This panel closes the lower rear of a benchtop plasma cleaner and holds its connections. 200 a year.

The frame opening is 550 × 130 mm, between tubes of 2.5 mm corner radius. Tabs with M6 threads lie 3.5 mm inside the frame's face at (±256, ±40). Places are in mm from the opening's centre, seen from behind, right and up positive:

- pump flange, 40 mm across, over which the panel is fitted: (93, −27.9)
- two M12 gas unions: (170, 15), (210, 15)
- M5 earth stud: (32, 30)
- mains outlet, cut-out 32.5 × 24.5: (−22, 0), and inlet, 28 × 20: (−88, 0), each with M3 screws 20 either side
- snap-in switch, 22 × 29: (−88, 38)
- 80 mm exhaust fan, M4 screws on a 71.5 square: (−175, 0)

Plugs may be pushed with 100 N. Fingers must not reach the fan, the heads of the panel's own screws must not stand proud, and resistance to earth is at most 0.1 Ω.

All the connections sit in one flat sheet of 2 mm steel, punched on a turret that also forms the sunk corners. It is powder-coated, with the seats of earth stud and screws left bare for earthing.

The sheet is 559 × 139 mm. It laps the opening by 4.5 mm, which passes the tubes' 2.5 mm corner radius and bears on their flats. Each corner has a dish 3.5 mm deep that reaches the tab and sinks a 3.3 mm button head.

Uncut, the sheet would give 0.185 × 100 × 130² / (210,000 × 2³) = 0.2 mm under a push on a plug. The cut-outs add to that; by how much is to be tested.

The pump hole is 44 mm, so the panel passes over the 40 mm flange with 2 mm all round. The fan blows through 57 holes of 6 mm, too small for a finger. The other openings follow the bought connectors.

The part in CadQuery (millimetres):

```python
"""Connector panel."""

from math import hypot
import cadquery as cq

WIDTH = 600
BASE_Z = 80
MID_X = WIDTH / 2
POST = 25
RAIL_H = 35
TUBE_R = 2.5
OPEN_W = WIDTH - 2 * POST
SILL_Z = BASE_Z + RAIL_H
CONNECTOR_H = 130  # lower rear opening
CONNECTOR_Z = SILL_Z + CONNECTOR_H / 2
TAB_U, TAB_V = 19, 25  # a panel's screws from the corner of its opening
PANEL_THREAD = 6
PANEL_T = 2
PANEL_R = 5
PANEL_LAP = TUBE_R + 2
DISH_D, DISH_DEPTH = 13, 3.5  # the floor of the dish that sinks each corner screw
GRILLE_HOLE = 6
GRILLE_PITCH = 8.5
DOOR_X = 207
DOOR_Z = 321
KF_WEB = 3.9
STUB_L = 30
ELBOW_R = 30
VALVE_REACH = 50
PUMP_PORT_V = -55
VALVE_Z = DOOR_Z + PUMP_PORT_V
PUMP_Z = VALVE_Z - VALVE_REACH - KF_WEB - STUB_L - ELBOW_R
GEN_X = 475
FAN = 80
FAN_CENTRES = 71.5
FAN_WALL = 2
BULKHEAD_XS, BULKHEAD_Z, BULKHEAD_THREAD, EARTH_AT, SOCKET_X, INLET_X = (90, 130), 195, 12, (268, 210), 322, 388
INLET_CUT, SOCKET_CUT, IEC_SCREW_U, PUMP_HOLE = (28, 20), (32.5, 24.5), 20, 44  # IEC 60320: C14 inlet and sheet F outlet
ISOLATOR_AT = (INLET_X, 218)
ISOLATOR_CUT = (22, 29)
CLEAR = {3: 3.4, 4: 4.5, 5: 5.5, 6: 6.6, 8: 9, 10: 10.5, 12: 12.5}
CORNERS = [(-1, -1), (1, -1), (-1, 1), (1, 1)]


def grid(pitch, columns, rows):
    return [((i - (columns - 1) / 2) * pitch, (j - (rows - 1) / 2) * pitch) for j in range(rows) for i in range(columns)]


def shifted(points, by):
    return [(u + by[0], v + by[1]) for u, v in points]


def pair(u, v=0):
    return [(-u, v), (u, v)]


def corner_screws(w, h):
    return [(s * (w / 2 - TAB_U), t * (h / 2 - TAB_V)) for s, t in CORNERS]


FAN_HOLES = grid(FAN_CENTRES, 2, 2)


def fan_grille(panel, centre):
    reach = (FAN - GRILLE_HOLE) / 2 - FAN_WALL
    count = 2 * int(reach / GRILLE_PITCH) + 1
    holes = [p for p in grid(GRILLE_PITCH, count, count) if hypot(*p) < reach + 0.5]
    return (
        panel.pushPoints(shifted(holes, centre)).hole(GRILLE_HOLE)
        .pushPoints(shifted(FAN_HOLES, centre)).hole(CLEAR[4])
    )


def on_rear(points):
    return [(MID_X - x, z - CONNECTOR_Z) for x, z in points]


def dished_panel(w, h, t):
    """A flat sheet that laps an opening of w x h in the frame. A pressed dish at each corner reaches down to its tab."""
    screws = corner_screws(w, h)
    cone = cq.Solid.makeCone(DISH_D / 2, DISH_D / 2 + DISH_DEPTH, DISH_DEPTH, pnt=cq.Vector(0, 0, -DISH_DEPTH))
    dishes = cq.Workplane("XY").pushPoints(screws).eachpoint(lambda loc: cone.moved(loc), True)
    return (
        cq.Workplane("XY")
        .rect(w + 2 * PANEL_LAP, h + 2 * PANEL_LAP)
        .extrude(t)
        .edges("|Z")
        .fillet(PANEL_R)
        .union(dishes)
        .cut(dishes.translate((0, 0, t)))
        .faces(">Z")
        .workplane(origin=(0, 0, 0))
        .pushPoints(screws)
        .hole(CLEAR[PANEL_THREAD])
    )


sockets = on_rear([(INLET_X, CONNECTOR_Z), (SOCKET_X, CONNECTOR_Z)])

panel = dished_panel(OPEN_W, CONNECTOR_H, PANEL_T)
for cut, socket in zip((INLET_CUT, SOCKET_CUT), sockets):
    panel = panel.cut(cq.Workplane("XY").center(*socket).rect(*cut).extrude(PANEL_T).edges("|Z").fillet(2))
panel = panel.cut(cq.Workplane("XY").pushPoints(on_rear([ISOLATOR_AT])).rect(*ISOLATOR_CUT).extrude(PANEL_T))

panel = (
    panel.faces(">Z")
    .workplane(origin=(0, 0, 0))
    .pushPoints(on_rear([(DOOR_X, PUMP_Z)]))
    .hole(PUMP_HOLE)
    .pushPoints(on_rear([(x, BULKHEAD_Z) for x in BULKHEAD_XS]))
    .hole(CLEAR[BULKHEAD_THREAD])
    .pushPoints(on_rear([EARTH_AT]))
    .hole(5)
    .pushPoints([p for socket in sockets for p in shifted(pair(IEC_SCREW_U), socket)])
    .hole(CLEAR[3])
)
result = fan_grille(panel, *on_rear([(GEN_X, CONNECTOR_Z)]))
```
